From the front of an indexing table a fitter sets how early a shock absorber starts to brake, and this adjuster is what its 8 mm rod runs against, taking about 1.2 kN on average over 12 mm. Depths count from the front plate's outer face: a 13.5 mm recess goes down to 8 mm, an M10x1 thread follows to 19 mm, and the free rod's end would come to 13 mm but must be pushed back by 7 to 12 mm. A clamp bears sideways on the adjuster between 1 and 4.5 mm deep, on a diameter of 13.4 mm, and must grip at every setting; 1,200 a year are needed.

The tip has to stand 20 to 25 mm deep, so a screw 23 mm long with its head flush gives 10 mm of cushioning. Three turns out give 7 mm and two turns in give 12 mm, at 1 mm a turn.

The head is 13.4 mm across and 6 mm long. Three turns out it still overlaps the clamp by 2 mm, and two turns in by 2.5 mm, where it meets the floor of the recess.

The thread ends in an 8 mm tip that meets the rod squarely. On its 7 mm end face, even twice the mean force gives only about 62 MPa, so free-cutting steel 11SMnPb30 is enough. It is turned from bar and zinc-plated. The 4 mm hexagon socket is broached into a 4.1 mm pilot hole, drilled 1.5 mm deeper than the socket for the chips.

The part in CadQuery (millimetres):

```python
"""Stop screw."""

import math

import cadquery as cq

STOP_THREAD = (10, 1)
EDGE = 0.5
STOP_HEAD_D = 13.4
STOP_L, STOP_HEAD_L, STOP_THREAD_L, STOP_TIP_D = 23, 6, 21, 8
STOP_KEY, STOP_KEY_DEPTH, STOP_PILOT_D, STOP_PILOT_DEPTH = 4, 5, 4.1, 6.5
RELIEF_W = 2
RELIEF_DEPTH = 0.7


def bore(diameter, depth):
    return cq.Workplane("XY").circle(diameter / 2).extrude(-depth)


def socket(across_flats, depth):
    """Hexagon socket with two flats square to the X axis."""
    radius = across_flats / 2 / math.cos(math.radians(30))
    angles = [math.radians(30 + 60 * i) for i in range(6)]
    corners = [(radius * math.cos(a), radius * math.sin(a)) for a in angles]
    return cq.Workplane("XY").polyline(corners).close().extrude(-depth)


def turned(profile):
    """Round piece from the (diameter, z) corners of its half section."""
    return (
        cq.Workplane("XZ")
        .polyline([(d / 2, z) for d, z in profile])
        .close()
        .revolve(360, (0, 0), (0, 1))
    )


STOP_RELIEF_D = STOP_THREAD[0] - 2 * RELIEF_DEPTH
STOP_OUTSIDE = [
    (STOP_TIP_D - 2 * EDGE, -STOP_L),
    (STOP_TIP_D, EDGE - STOP_L),
    (STOP_TIP_D, -STOP_THREAD_L),
    (STOP_THREAD[0] - 1.4, -STOP_THREAD_L),
    (STOP_THREAD[0], 0.7 - STOP_THREAD_L),
    (STOP_THREAD[0], -STOP_HEAD_L - RELIEF_W),
    (STOP_RELIEF_D, -STOP_HEAD_L - RELIEF_W),
    (STOP_RELIEF_D, -STOP_HEAD_L),
    (STOP_HEAD_D, -STOP_HEAD_L),
    (STOP_HEAD_D, -0.2),
    (STOP_HEAD_D - 0.4, 0),
]

result = (
    turned([(0, -STOP_L), *STOP_OUTSIDE, (0, 0)])
    .cut(bore(STOP_PILOT_D, STOP_PILOT_DEPTH))
    .cut(socket(STOP_KEY, STOP_KEY_DEPTH))
)
```
